- Closes the back of a robot's hip, over the yoke that joins its roll and yaw drives. It moves with the yoke.
- Datum: the point where the roll axis (front to back) crosses the yaw axis (vertical).
- Yoke base: a disc of 74 mm on the yaw axis, 57 to 67 mm below the datum. M3 threads in its rim, 62 mm below, 40 degrees to each side of straight back.
- The roll drive in its sleeve, 35.5 mm in radius round the roll axis, stays still while the yoke swings from 21 degrees inward to 88 outward.
- The thigh's cover starts 68 mm below, round and 79 mm across, and turns 58 degrees each way.
- A front cover meets this one in the plane through the yaw axis, square to the roll axis.
- No load but knocks. 60 a year, for left and right hips.

Only the space between the roll drive and the turning thigh is left, so the cover is a low half-round skirt, from 37.5 to 67 mm below the roll axis. It is laser-sintered in PA12 with a 2.2 mm wall, since 60 a year don't pay for a mould.

Its top is a flat shelf, 2 mm thick. The shelf never comes nearer to the roll axis than 37.5 mm, so it clears the drive's sleeve by 2 mm at every roll angle. Its lower edge is round and 79 mm across like the thigh's cover, 1 mm above it, so the outline runs on as the thigh turns.

Inside, the wall clears the 74 mm yoke base by 0.3 mm. Two bosses bridge to the rim at its threads and take countersunk M3 screws, which leave nothing standing out. The shape is symmetrical left to right, so one piece fits both hips.

The model, in build123d:

```python
"""Hip yoke rear cover."""

import functools
import math
from dataclasses import dataclass
from build123d import *

HIP_SEAT, HIP_OUT, HIP_DROP = 71, 125, 29  # along the pitch axis to its actuator's front and to the roll axis, and down to that axis
SHOULDER_SEAT = 66
SHOULDER_X = 134
CLEARANCE = {2: 2.2, 2.5: 2.9, 3: 3.4, 4: 4.5, 5: 5.5, 6: 6.6}
HEAD = {2: 3.8, 2.5: 4.5, 3: 5.5, 4: 7, 5: 8.5}  # ISO 4762
PROUD = 1.5  # the output bearing stands out of the housing and centres it in its link
RUNNING_GAP = 1  # between two links at a joint
BULKHEAD, SHIELD, PAD, BOARD, BOARD_ROOM, COVER_FLOOR = 3.5, 2, 0.5, 1.6, 4.5, 1
SOCKET_PITCH = 14.6


@dataclass(unsafe_hash=True)
class Actuator:
    """One size of actuator. Its axis is z, the link that holds it begins at z = 0, and the output looks along +z."""
    name: str
    od: float
    bearing: tuple  # crossed rollers: bore, outside, width, rollers' circle
    gears: tuple  # length, the ring's pitch circle, ratios of the two stages, width of the first, key pins
    motor: tuple  # stator outside, stack, end turns, stator bore, rotor bore
    torque: tuple  # the motor's rated and peak torque, N m, and its rpm at 48 V
    rotor_bearing: tuple  # bore, outside, width
    mount: tuple  # the link's flange: thickness, outside, screw, count, dowel, the dowels' angles
    output: tuple  # screw, screw circle, dowel
    board_d: float
    sockets: int = 1  # two share the knee's current
    planets: int = 3  # of the output stage
    teeth: int = 80  # of the ring gear
    short: "Actuator" = None  # a long size has the output bearing, seal, end shield, pad, board, cover and plug of this one

    def __post_init__(self):
        self.base = self.short or self
        self.bore, self.race, self.width, self.rollers = self.bearing
        self.stator, self.stack, self.turns, self.gap_d, self.hub = self.motor
        self.journal, self.seat, self.seat_width = self.rotor_bearing
        self.plate, self.ring, self.mount_screw, self.mount_count, self.mount_dowel, self.dowel_angles = self.mount
        self.screw, self.circle, self.dowel = self.output
        self.recess = self.circle + HEAD[self.screw] + 1  # round the output screws' heads
        self.ratio = self.gears[2] * self.gears[3]
        self.flange_d, self.gear_d, self.shield_d = math.floor(self.rollers - 0.5), self.race - 3, self.stator + 1
        self.mount_circle, self.cover_circle = (self.od + self.race) / 2, self.stator + 4.3
        self.sun_shank, self.lip = self.journal / 2 + 1, self.seat * 0.9
        self.lead_r, self.socket_r = self.board_d / 2 - 3.5, self.board_d / 2 - 2 * self.sockets
        self.socket_ys = [(k - (self.sockets - 1) / 2) * SOCKET_PITCH for k in range(self.sockets)]
        self.z_link = self.plate + RUNNING_GAP  # the near face of the driven link
        self.z_face = self.z_link + 1  # the output flange ends in that link's pilot
        self.z_hub = PROUD - 3  # flange and planet carrier meet inside the bearing
        self.z_race = PROUD - self.width
        self.z_gear = self.z_race - self.gears[0]
        self.z_stack = self.z_gear - BULKHEAD - 0.5 - self.turns
        self.z_rear_bearing = self.z_stack - self.stack + 4
        self.z_shield = self.z_stack - self.stack - self.turns - 0.5
        self.z_end = self.z_shield - SHIELD / 2  # the shield centres the cover on the housing
        self.z_board = self.z_shield - SHIELD - PAD
        self.z_magnets = self.z_board + 2
        self.z_back = self.z_board - BOARD - BOARD_ROOM - COVER_FLOOR


SMALL = Actuator("Small", 50, (25, 41, 8, 32.7), (12, 35, 6, 6, 3, 2), (42, 14, 2.5, 28, 21), (0.2, 0.56, 6600), (8, 12, 3.5), (5, 54, 2.5, 6, 2.5, (0,)), (3, 18, 2), 40, teeth=70)
HIP = Actuator("Hip", 66, (30, 55, 10, 42.1), (14, 48, 6, 5, 3.5, 2), (58, 15, 3, 42, 33), (0.69, 1.95, 3600), (10, 15, 4), (6, 70, 3, 6, 3, (0,)), (4, 22, 3), 56)
ROLL = Actuator("Hip roll", HIP.od, HIP.bearing, (16, *HIP.gears[1:5], 4), (HIP.stator, 26, *HIP.motor[2:]), (1.19, 3.38, 3400), HIP.rotor_bearing, (HIP.plate, HIP.ring, 3, 8, 3, (0, 180)), (5, 22.5, 3), HIP.board_d,
                planets=4, short=HIP)
KNEE = Actuator("Knee", 76, (40, 65, 10, 52), (19, 57, 6, 5, 4.5, 4), (68, 26, 3.5, 45, 36), (1.68, 4.7, 3400), (10, 15, 4), (6, 80, 3, 8, 3, (0, 180)), (5, 30, 4), 66, 2)
WEB = {SMALL: 2.5, HIP: 4, ROLL: 4, KNEE: 4}  # of a link, under the heads of the output screws
YOKE_SCREW_RISE = 5  # the screws of a yoke's covers, over their lower edge


@dataclass(unsafe_hash=True)
class Limb:
    """Leg or arm from the roll axis down to knee or elbow: pitch bracket, yoke, sleeve and fold bracket; under the covers"""
    size: Actuator  # pitch and twist
    roll_size: Actuator  # of the same diameter
    fold_size: Actuator  # knee or elbow
    pitch_x: float  # the front of the pitch actuator
    drop: float  # the pitch axis over the roll axis
    bracket: tuple  # the pitch bracket's plate: outer face, thickness, radius
    roll_y: float  # the front of the roll actuator
    yoke: tuple  # the upright's thickness and half width, the base's thickness, the front edge of the base
    seam: float  # the gap in which the limb twists
    sleeve: tuple  # outside, lower end, length of the plug in it, its screws
    plug_angles: tuple
    fold: tuple  # the front of the knee or elbow actuator
    socket_way: tuple  # where its socket looks
    neck: float  # half the width of the fold bracket's plate
    cover_screws: tuple  # their heights on the sleeve
    shroud: tuple  # over the roll actuator: the angle at which it is screwed to the bracket, length; its panel's angle, half width and inset

    def __post_init__(self):
        self.pitch = Plane((self.pitch_x, 0, self.drop), (0, 1, 0), (1, 0, 0))
        self.roll = Plane((0, self.roll_y, 0), (0, 0, 1 if self.drop else -1), (0, -1, 0))
        self.roll_seat = Plane(self.roll.origin, (0, 0, 1) if self.drop else (-1, 0, 0), (0, -1, 0))  # its socket looks where the yoke never comes
        self.twist = Plane((0, 0, self.seam - RUNNING_GAP / 2 - self.size.plate), (0, 1, 0), (0, 0, 1))
        self.hinge = Plane(self.fold, self.socket_way, (1, 0, 0))
        self.sleeve_r = self.sleeve[0] / 2
        self.yoke_bottom = self.seam + RUNNING_GAP / 2
        self.yoke_screw_z = self.yoke_bottom + YOKE_SCREW_RISE
        self.cover_screw_r, self.tab_r = self.size.od / 2 + 6.3, self.size.ring / 2 + 5
        self.base_z = self.sleeve[1] - self.size.plate  # under the fold bracket's collar
        self.shroud_seat = Plane(self.roll.origin, Vector(1, 0, 0).rotate(Axis.Y, -self.shroud[0]), (0, -1, 0))
        self.plug_screw_z = self.sleeve[1] + self.sleeve[2] / 2


THIGH, KNEE_BACK, UPPER_ARM, ELBOW_FORWARD = 221, 8, 170, 3
LEG = Limb(HIP, ROLL, KNEE, HIP_SEAT - HIP_OUT, HIP_DROP, (-38, 9, 25), -16, (9, 23, 10, -27), -67.5, (74, -154, 16, 4), (0, 60, 120, 180, 240, 300), (22, KNEE_BACK, -THIGH), (0, 1, 1), 18, (-108, -132), (125, 36, 65, 12, 10))
ARM = Limb(SMALL, SMALL, SMALL, SHOULDER_SEAT - SHOULDER_X, 0, (-33, 8, 20), -18, (6.5, 18, 8, -22), -62.5, (57, -135, 10, 3), (45, 135, 225, 315), (20.5, -ELBOW_FORWARD, -UPPER_ARM), (0, 0, 1), 11, (-80, -104), (152, 42, 90, 21, 12))
HIP_ROWS = [(-67, -39.5, 39.5, -39.5, 39.5, 2), (-50, -39.5, 39.5, -39.5, 39.5, 2.4), (-28, -39, 39, -40, 40, 3.4), (0, -38, 38, -40, 40, 4), (15, -35, 35, -40, 40, 3.8), (26, -28, 28, -38, 38, 3.4),
            (34, -17, 17, -34, 34, 3), (37.5, -6, 6, -29, 29, 3)]
SHOULDER_ROWS = [(-62, -32, 32, -32, 32, 2.1), (-48, -31.5, 31.5, -33, 35, 2.6), (-28, -30, 30, -35, 39, 3.6), (0, -28, 28, -36, 40, 4.2), (12, -25.5, 25.5, -36, 40, 4.2), (20, -19.5, 19.5, -35, 39, 4.2),
                 (25, -12, 12, -33, 38, 4), (27.5, -5, 5, -31, 36, 4)]
WALL = 2.2
SEAM = 0.15  # half the gap between two covers
HIP_CAP_D = 62
SHELF_SLOT = (10, 28)
COIL_EXIT_Z = -48
CABLE_GATE = 4.4  # each of the arm cable's ways through the shoulder yoke's covers is open to an edge by a slot so wide: the finished harness is laid in from the side, and no plug has to pass
YOKE_SCREWS = (50, 130, 192, 348)
SIDE, FRONT = Plane.YZ, Plane.XZ  # sketches of (y, z) and (x, z)
LENGTHWISE = Plane((0, 0, 0), (1, 0, 0), (0, -1, 0))


def outline(corners):
    """A closed sketch through corners (u, v) or (u, v, radius)."""
    edges, ends = [], []
    for before, here, after in zip(corners[-1:] + corners[:-1], corners, corners[1:] + corners[:1]):
        p = Vector(here[:2])
        if len(here) < 3:
            ends.append((p, p))
            continue
        a, b = ((Vector(q[:2]) - p).normalized() for q in (before, after))
        half = math.acos(a.dot(b)) / 2
        ends.append((p + a * (here[2] / math.tan(half)), p + b * (here[2] / math.tan(half))))
        edges.append(Edge.make_three_point_arc(ends[-1][0], p + (a + b).normalized() * (here[2] / math.sin(half) - here[2]), ends[-1][1]))
    edges += [Edge.make_line(a[1], b[0]) for a, b in zip(ends, ends[1:] + ends[:1]) if (a[1] - b[0]).length > 1e-6]
    face = Face(Wire(edges))
    return face if face.normal_at().Z > 0 else -face


def hull(circles):
    """The sketch that a belt encloses, laid anticlockwise round circles (u, v, radius)."""
    edges, normals = [], []
    for a, b in zip(circles, circles[1:] + circles[:1]):
        normals.append(math.atan2(b[1] - a[1], b[0] - a[0]) - math.acos((a[2] - b[2]) / math.dist(a[:2], b[:2])))
    on = lambda c, angle: (c[0] + c[2] * math.cos(angle), c[1] + c[2] * math.sin(angle))
    for k, (a, b) in enumerate(zip(circles, circles[1:] + circles[:1])):
        edges.append(Edge.make_line(on(a, normals[k]), on(b, normals[k])))
        if a[2]:
            middle = normals[k - 1] + (normals[k] - normals[k - 1]) % math.tau / 2
            edges.append(Edge.make_three_point_arc(on(a, normals[k - 1]), on(a, middle), on(a, normals[k])))
    face = Face(Wire(edges))
    return face if face.normal_at().Z > 0 else -face


def oblong(u0, u1, v0, v1, radius=0):
    return outline([(u, v, radius) if radius else (u, v) for u, v in ((u0, v0), (u1, v0), (u1, v1), (u0, v1))])


def slab(sketch, plane, start, end, mode=Mode.ADD):
    """Extrudes a sketch from start to end along a plane's normal; on FRONT these are values of y."""
    start, end = (-end, -start) if plane is FRONT else (start, end)
    extrude(plane.offset(start) * sketch, end - start, dir=plane.z_dir, mode=mode)


def block(xs, ys, zs, mode=Mode.ADD, radius=0):
    slab(oblong(*sorted(xs), *ys, radius), Plane.XY, *zs, mode)


def spun(profile):
    """The solid that a profile of (radius, z) gives about z."""
    return Solid.revolve(Plane.XZ * outline(profile), 360, Axis.Z)


def turned(profile, *places, mode=Mode.ADD):
    """Revolves a profile about z, or about each of the places."""
    solid = spun(profile)
    add([place * solid for place in places or [Location()]], mode=mode)


def tube(outside, inside, z0, z1):
    return [(inside / 2, z0), (outside / 2, z0), (outside / 2, z1), (inside / 2, z1)]


def disc(d, z0, z1, *places, mode=Mode.ADD):
    turned(tube(d, 0, z0, z1), *places, mode=mode)


def bore(d, z0, z1, *places):
    disc(d, z0, z1, *places, mode=Mode.SUBTRACT)


def countersunk(d, grip, *places):
    """Holes for ISO 10642 screws whose heads end at z = 0."""
    r, rim = CLEARANCE[d] / 2, 1.12 * d
    turned([(0, 4), (0, -grip), (r, -grip), (r, r - rim), (rim + 0.4, 0.4), (rim + 0.4, 4)], *places, mode=Mode.SUBTRACT)


def radial(r, angles, *heights):
    """Places on a cylinder about z that look outward."""
    return [Rot(0, 0, angle) * Pos(r, 0, z) * Rot(0, 90, 0) for z in heights for angle in angles]


def even(rows, count):
    """Rows at even steps, on curves that pass through the given ones and never overshoot them."""
    steps = [math.hypot(b[0] - a[0], math.dist(a[1:5], b[1:5]) / 2) for a, b in zip(rows, rows[1:])]
    rates = [[(v - u) / h for u, v in zip(a, b)] for a, b, h in zip(rows, rows[1:], steps)]
    slopes = [rates[0], *([2 * p * q / (p + q) if p * q > 0 else 0 for p, q in zip(a, b)] for a, b in zip(rates, rates[1:])), rates[-1]]
    out = []
    for i in range(count):
        s, k = i * sum(steps) / (count - 1), 0
        while k < len(steps) - 1 and s > steps[k]:
            s, k = s - steps[k], k + 1
        t, h = s / steps[k], steps[k]
        out.append([(1 + 2 * t) * (1 - t) ** 2 * a + t * (1 - t) ** 2 * h * p + t * t * (3 - 2 * t) * b + t * t * (t - 1) * h * q for a, b, p, q in zip(rows[k], rows[k + 1], slopes[k], slopes[k + 1])])
    return out


def cross_section(z, x0, x1, y0, y1, fullness):
    """A closed curve between an ellipse (fullness 2) and an oblong."""
    points = []
    for k in range(32):
        c, s = math.cos((k + 5) * math.tau / 32), math.sin((k + 5) * math.tau / 32)
        r = (abs(c) ** fullness + abs(s) ** fullness) ** (-1 / fullness)
        points.append(Vector((x0 + x1 + (x1 - x0) * r * c) / 2, (y0 + y1 + (y1 - y0) * r * s) / 2, z))
    return Wire([Edge.make_spline(points, periodic=True, parameters=list(range(33)))])


def skin(rows, wall=0, ends=(0, 0), count=18):
    """A smooth solid through rows. With a wall it is the room inside, whose two ends are drawn in by "ends"."""
    z0, z1 = rows[0][0], rows[-1][0]
    height = lambda z: z0 + ends[0] + (z - z0) * (z1 - z0 - sum(ends)) / (z1 - z0)
    return Solid.make_loft([cross_section(height(z), x0 + wall, x1 - wall, y0 + wall, y1 - wall, n) for z, x0, x1, y0, y1, n in even(rows, count)])


def yoke_profiles(limb, grow=0):
    """The yoke from the side, and its upright from the front."""
    a, (thick, half, base, toe) = limb.size, limb.yoke
    back, bottom, waist = limb.roll_y - a.z_link, limb.yoke_bottom - grow, -a.ring / 2 - 5
    heel = -(a.circle + HEAD[a.screw]) / 2 - 2.5
    rear = [(60, bottom), (60, 60)] if grow else [(60, bottom), (60, bottom + base), (heel, bottom + base, 3.2), (back, waist, 20), (back, 60)]
    return (outline([(toe - grow, bottom), *rear, (back - thick - grow, 60), (back - thick - grow, waist + 8, 20)]),
            outline([(half + grow, bottom), (half + grow, half + grow, half + grow), (-half - grow, half + grow, half + grow), (-half - grow, bottom)]))


def pads(d, length, *places):
    """Bosses that stand on places and run out into a cover's wall."""
    return [place * spun(tube(d, 0, 0, length)) for place in places]


def prism(sketch, plane, start, end):
    return Solid.extrude(plane.offset(start) * sketch, plane.z_dir * (end - start))


def piece_of(shell, sketch, plane, mode=Mode.INTERSECT):
    """One cover, cut from the shell that it shares with others."""
    with BuildPart() as part:
        add(shell)
        slab(sketch, plane, -600, 600, mode)
    return part.part


@functools.cache
def yoke_shell(limb):
    a, rows = limb.size, HIP_ROWS if limb is LEG else SHOULDER_ROWS
    front, shelf = limb.roll_y - a.plate - 0.5, -a.ring / 2 - 2.5
    rear = 70 if limb is LEG else limb.roll_y - a.z_back + 0.5  # the shoulder has a second cheek
    notch = lambda grow: prism(outline([(front - grow, shelf - grow, (5 if limb is LEG else 2) + grow), (rear + grow, shelf - grow, 2), (rear + grow, 60), (front - grow, 60)]), SIDE, -60, 60)
    side_view, upright = yoke_profiles(limb, 0.4)
    with BuildPart() as part:
        add(skin(rows))
        if limb is LEG:  # the domed cap over the roll output, in its groove
            bore(HIP_CAP_D + 1.6, 33.5, 50, LENGTHWISE.location)
            turned([(0, 30), (HIP_CAP_D / 2, 30), (HIP_CAP_D / 2, 38, 2.5), (13, 41.5, 100), (0, 41.5)], LENGTHWISE.location)
            bore(ROLL.recess, ROLL.z_face, ROLL.z_face + WEB[ROLL] + ROLL.screw + 1, limb.roll.location)  # room for the output screws' heads
        add(notch(0), mode=Mode.SUBTRACT)
        add(skin(rows, WALL, (-1, WALL)).cut(prism(oblong(-60, 60, shelf - 2, 60), SIDE, -60, 60), *pads(9, 10, *radial(limb.sleeve_r, YOKE_SCREWS, limb.yoke_screw_z))), mode=Mode.SUBTRACT)
        add(prism(side_view, SIDE, -60, 60) & prism(upright, FRONT, 0, 60), mode=Mode.SUBTRACT)
        bore(a.ring + 3, a.z_back, a.plate + 0.5, limb.roll.location)
        if limb is ARM:  # the cable's slack for roll and twist lies coiled under the shelf
            slab(hull([(s * SHELF_SLOT[0], SHELF_SLOT[1], 3.2) for s in (-1, 1)]), Plane.XY, shelf - 3, shelf + 3, Mode.SUBTRACT)
            bore(8, 20, 50, *radial(0, (90,), COIL_EXIT_Z))
            for ys, zs in (((0, SHELF_SLOT[1]), (shelf - 3, shelf + 1)), ((20, 50), (limb.seam - 1, COIL_EXIT_Z))):
                block((-CABLE_GATE / 2, CABLE_GATE / 2), ys, zs, Mode.SUBTRACT)  # the rear cover comes off the cable through these
        countersunk(3, 5, *radial(limb.cover_screw_r, YOKE_SCREWS, limb.yoke_screw_z))
    return part.part


shell = yoke_shell(LEG)
front = False
limb = None

way = -1 if front else 1
seam = [(0, 100), (0, limb.base_z), (limb.fold[1], limb.fold[2] + limb.fold_size.od / 2 - 4), (limb.fold[1], -300)] if limb else [(0, 100), (0, -300)]

result = piece_of(shell, outline([*[(y + way * SEAM, z) for y, z in seam], (way * 120, -300), (way * 120, 100)]), SIDE)
```
